A cupboard door in a sideboard needs something to shut against at its top edge, and a place for its catch. This piece does both, under the case top.

Datum: middle of the cupboard's width, plane of the shut door's inner face, underside of the top (mm).
- Partition and case end stand 364 apart.
- The door's upper edge is 2.5 below the top.
- The top, 22 thick, is bored for 4 × 35 screws at ±105, 20 behind the door plane.
- The catch centres 150 from the middle, on the drawer side, and 20 behind the door plane. Its two 3.5 × 12 screws are 22 apart, through 1.5 steel.
- The strike meets the catch 25.5 below the top; the catch's own centre is 7.5 below its base.
- Loads: a 3 kg door knocking shut, a 15 N catch.
- One for each of two mirrored cupboards, 600 a year.

Strike height fixes the thickness: 25.5 less the catch's 7.5 leaves 18 mm. The door then overlaps the strip's front by 15.5 mm, ample for a stop.

It is planed oak, since the front edge is seen and knocked whenever the door is used, and solid wood needs no lipping. At 363.5 mm long it drops between partition and case end with 0.5 mm to spare.

The width is 40 mm, which puts every screw on the centre line. With all holes on that line, the same piece turned end for end serves the other cupboard, so one drilling jig is enough. The two fixing holes are countersunk to keep the heads flush, and the screws reach 17 mm into the top. The catch pilots are 11 mm deep and stop inside the wood.

The part in OpenSCAD (millimetres):

```openscad
/*
Stop strip, drawn upside down: +z points to the floor and +x to the drawers.

The origin is the middle of the strip's underside: in the middle of the cupboard's width,
20 behind the shut door's inner face and 18 below the underside of the top.
*/

$fn = 96;
eps = 0.01;

CASE_W = 1630;
CASE_T = 22;
BOARD = 18;
INNER_X = CASE_W / 2 - CASE_T;
PARTITION_X = 420;
WELL_X = PARTITION_X - BOARD / 2;            // half the room for the drawers
BAY_W = INNER_X - WELL_X - BOARD;            // a cupboard
BAY_X = INNER_X - BAY_W / 2;
EDGE_PLAY = 0.5;
STRIP_W = 40;
STRIP_SCREW_X = 105;
SHORT_SCREW = [3.5, 12];
BOARD_SCREW = [4, 35];
PILOT = [[3.5, 2.5], [4, 2.8]];
CLEARANCE = [[3.5, 4], [4, 4.5]];
TIP_ROOM = 0.5;
STEEL = 1.5;
CATCH_X = 461;
CATCH_SCREW_PITCH = 22;
BOTH = [-1, 1];

STRIP_SCREWS = [for (k = BOTH) [k * STRIP_SCREW_X, 0]];
CATCH_PILOTS = [for (k = BOTH) [BAY_X - CATCH_X + k * CATCH_SCREW_PITCH / 2, 0]];

length = BAY_W - EDGE_PLAY;
width = STRIP_W;
thickness = BOARD;

// Through hole with a 90 degree countersink at z = 0
module csk_hole(d, csk_d) {
    translate([0, 0, -thickness - eps])
        cylinder(h = thickness + 2 * eps, d = d);
    translate([0, 0, -csk_d / 2])
        cylinder(h = csk_d / 2 + eps, r1 = 0, r2 = csk_d / 2 + eps);
}

// Blind hole down from z = 0
module pilot_hole(d, depth) {
    translate([0, 0, -depth])
        cylinder(h = depth + eps, d = d);
}

difference() {
    translate([-length / 2, -width / 2, -thickness])
        cube([length, width, thickness]);

    for (p = STRIP_SCREWS)
        translate(p)
            csk_hole(lookup(BOARD_SCREW[0], CLEARANCE), 2 * BOARD_SCREW[0]);

    for (p = CATCH_PILOTS)
        translate(p)
            pilot_hole(lookup(SHORT_SCREW[0], PILOT), SHORT_SCREW[1] - STEEL + TIP_ROOM);
}
```
